Design the bone between knuckle and middle joint of a tendon-driven robot finger, 800 a year. Its two joint axes are parallel and 35.5 mm apart. At the knuckle it turns on a 3 mm pin in a fork 7.3 mm wide, whose floor lies 7.2 mm from the axis, and it must stop itself about 3° past straight. A pulley of 6 mm cord radius and an idler, 3.7 mm wide together, run on that pin inside it, and both of the pulley's cords are tied to it. At the other end it carries the next link's lugs, 9 mm wide and of 5 mm radius, on a 2 mm pin through 90°. Two cords to the fingertip are also anchored here and need 3 mm of adjustment. A 1 mm sensor lead runs along it, and so do the middle joint's two cords, from the idler to a pulley of 5.7 mm cord radius on the 2 mm pin. Everything must fit under a cover 15.2 mm wide and 14.8 mm deep outside, which one M1.6 screw holds from the side. A rubber pad is glued to the link's front, from 9.2 to 26 mm beyond the knuckle's axis. The tip takes 7 N, 81 mm from the knuckle; cords pull up to 155 N.

Cords, pulleys and lead all want the middle, so the link is a channel: 9 mm wide, with a slot of 4 mm down its centre. At the knuckle it narrows to a 7 mm tongue, which leaves 0.15 mm a side in the fork. A heel on the back of the tongue meets the fork's floor 3° past straight, so no separate stop is needed.

The far end opens into ears 1.5 mm thick, 9.3 mm apart. A cord pull of 155 N puts 155 / (2 x 2 x 1.5) = 26 MPa on their pin holes, which 7075 bears easily. Cross holes of 1.5 mm take pins, among them the one that both knuckle cords are tied to and one that guides a fingertip cord. A slot in one wall lets a nut slide 3 mm to set the tip straight. The part is milled from bar in four set-ups, with slot corners of 1.6 mm radius.

The part in CadQuery (millimetres):

```python
"""First link."""

from math import cos, radians, sin
import cadquery as cq

BOTH = (1, -1)
CLEAR = {1.6: 1.8, 2: 2.4, 2.5: 2.9, 3: 3.4}
BOND, LEAD_IN = 0.02, 0.3  # play for retaining compound in reamed seats; chamfer at their mouths
BLOCK_R = 8
SLOT_X = 2
TONGUE_X = 3.5
TONGUE_R = 6.8
LUG_X = 4.5
PLAY = 0.15
ANCHOR_D = 1.5
TONGUE_PINS = ((1.8, 7.4), (-4.3, 6.3))
LIP_H = 1.2
KNUCKLE_FLOOR, OVERRUN = 7.2, 3  # a heel meets the floor of the fork this many degrees past straight
SHELL_SCREW = (1.6, 5)
GUIDE_PIN, TRIM_Z, TRIM_TRAVEL, TRIM_WEB, TRIM_NUT = (3.4, 29.3), 19.5, 3, 0.8, (2, 3.5, 3)  # the coupling cords' guide and their sliding anchor
OPEN_FLOOR = 14
LENGTH, LUG, EAR, FORK, THROAT, SEAT, PAD = 35.5, 5, 3.8, 6.15, 7, 5.6, (9.2, 26)
MF62_BORE = 2
MF83_BORE = 3

NECK = LENGTH - THROAT  # where the link's body ends and its fork's gap begins
LIP = PAD[1] + 0.9
EAR_FOOT = PAD[1] + 0.1
# Beyond the pad a lip stands up, and slopes down to the fork.
LIP_PROFILE = ((-EAR, NECK), (-SEAT - LIP_H, LIP), (-SEAT - LIP_H, EAR_FOOT))


def side(x):
    """Sketch plane square to x, with y and z as its coordinates."""
    return cq.Workplane("YZ", origin=(x, 0, 0))


def slab(xs, ys, zs):
    """A box between two values on each axis."""
    centre = tuple(sum(pair) / 2 for pair in (xs, ys, zs))
    return cq.Workplane("XY", origin=centre).box(*(abs(a - b) for a, b in (xs, ys, zs)))


def window(width, ys, zs):
    """A slab centred on x, with its corners rounded as seen along y."""
    return slab((-width / 2, width / 2), ys, zs).edges("|Y").fillet(1.6)


def reamed(body, x, z, d, depth):
    """The bonded seat of a pin or bearing."""
    bore = d + BOND
    return body.copyWorkplane(side(x)).pushPoints([(0, z)]).cskHole(bore, bore + 2 * LEAD_IN, 90, depth)


def heel(r, y, floor):
    """A stop on the back of a round lug."""
    return [(0, 0), (0, -r), (y, (y * sin(radians(OVERRUN)) - floor) / cos(radians(OVERRUN))), (r, 0)]


def guide_seat():
    """The first link's ears are wider at the back, where they hold the coupling cords' guide pin"""
    return [(0, EAR_FOOT), (LUG, EAR_FOOT), (LUG, GUIDE_PIN[1] + 0.8), (EAR, LENGTH), (0, LENGTH)]


stop = (5.4, KNUCKLE_FLOOR)
floor = 1 - SEAT

body = (
    side(-LUG_X).circle(TONGUE_R).extrude(2 * LUG_X)
    .union(side(-LUG_X).polyline(heel(TONGUE_R, *stop)).close().extrude(2 * LUG_X))
    .union(
        side(-LUG_X)
        .polyline([(LUG, 0), (LUG, NECK), *LIP_PROFILE, (-SEAT, EAR_FOOT), (-SEAT, 3), (-LUG, 0)])
        .close()
        .extrude(2 * LUG_X)
    )
)

ears = (
    side(-FORK)
    .polyline([(EAR, EAR_FOOT), (EAR, LENGTH), (-EAR, LENGTH), *LIP_PROFILE])
    .close()
    .extrude(2 * FORK)
    .edges(cq.selectors.NearestToPointSelector((0, -EAR, NECK)))
    .fillet(1.6)
    .union(side(-FORK).center(0, LENGTH).circle(EAR).extrude(2 * FORK))
    .union(side(-FORK).polyline(guide_seat()).close().extrude(2 * FORK))
)

body = body.union(ears)
body = body.cut(slab((-SLOT_X, SLOT_X), (floor, 10), (0, LENGTH)))

for width, z, half in (
    (2 * SLOT_X, 0, PAD[0] - 0.5),
    (2 * SLOT_X, LENGTH, LENGTH - LIP - 0.8),
    (2 * (LUG_X + PLAY), LENGTH, LENGTH - NECK),
):
    body = body.cut(window(width, (-10, 10), (z - half, z + half)))

body = reamed(body, FORK, LENGTH, MF62_BORE, 2 * FORK)
body = body.cut(
    side(SLOT_X).center(0, PAD[0] + 3.5).circle(SHELL_SCREW[0] / 2).extrude(LUG_X - SLOT_X)
)

# the bending cord runs out to its pulley here, under the pad
body = body.cut(window(2 * SLOT_X, (-SEAT - 0.05, 0), (OPEN_FLOOR, LENGTH)))

for width, x in ((CLEAR[2], SLOT_X), (2 * TRIM_NUT[0] + 0.2, SLOT_X + TRIM_WEB)):
    body = body.cut(side(x).center(0, TRIM_Z).slot2D(TRIM_TRAVEL + width, width, 90).extrude(LUG_X))

for s in BOTH:
    body = body.cut(slab((s * TONGUE_X, s * LUG_X), (-10, 10), (-10, BLOCK_R + 0.5)))

body = reamed(body, TONGUE_X, 0, MF83_BORE, 2 * TONGUE_X)
body = body.cut(
    side(-12).pushPoints([*TONGUE_PINS, GUIDE_PIN]).circle(ANCHOR_D / 2).extrude(24)
)

result = body
```
